If the carriage of a ball slide is drawn off its rail, each open row of 3 mm balls would fall out, so every row needs something across it, four to a slide and 12,000 a year. From the carriage's middle, the ball centres lie 19.75 mm to the side along a 54 mm body with a 7 mm cap on each end; each cap has a groove 1 mm wide and 0.8 mm deep across its outer face, 0.25 mm off the row's centre height, ending in a hole 4 mm deep at 9.5 mm from the middle, and a plate is later screwed flat over it. In the rail the part runs in a slot 1.3 mm high that ends 22.9 mm from the middle, and it must touch neither rail nor balls in normal running.

The slot in the rail leaves room for little more than a wire, so it is one: 0.8 mm stainless spring steel, bent to a long bracket. The straight part runs 22.15 mm from the middle. Its inner side is then 0.5 mm outside the balls, near enough to stop them leaving, and its outer side is 0.35 mm short of the slot's end. Above and below it has 0.25 mm.

Over both caps it measures 68 mm, so it lies flush in their grooves and the plates can sit flat on top and trap it. Each end turns back into the cap's hole, to 3.8 mm below the cap's face. The wire springs open to go on and needs no screws.

The bends have a radius of 1.6 mm, twice the wire, which hard spring wire takes without cracking. Both ends are the same, so one bent shape serves every row.

CAD program (CadQuery, mm):

```python
"""Ball retainer."""

import cadquery as cq

BODY_L = 54
CAP_T = 7
WIRE_D = 0.8
WIRE_X = 22.15
WIRE_BEND = 1.6
HOOK_X = 9.5
HOOK_L = 3.4
WIRE_Y = BODY_L / 2 + CAP_T - WIRE_D / 2

line = (
    cq.Workplane("XY")
    .moveTo(HOOK_X, HOOK_L - WIRE_Y)
    .lineTo(HOOK_X, WIRE_BEND - WIRE_Y)
    .tangentArcPoint((WIRE_BEND, -WIRE_BEND))
    .lineTo(WIRE_X - WIRE_BEND, -WIRE_Y)
    .tangentArcPoint((WIRE_BEND, WIRE_BEND))
    .lineTo(WIRE_X, WIRE_Y - WIRE_BEND)
    .tangentArcPoint((-WIRE_BEND, WIRE_BEND))
    .lineTo(HOOK_X + WIRE_BEND, WIRE_Y)
    .tangentArcPoint((-WIRE_BEND, -WIRE_BEND))
    .lineTo(HOOK_X, WIRE_Y - HOOK_L)
    .wire()
)

wire = (
    cq.Workplane("XZ", origin=(HOOK_X, HOOK_L - WIRE_Y, 0))
    .circle(WIRE_D / 2)
    .sweep(line)
)

result = wire
```
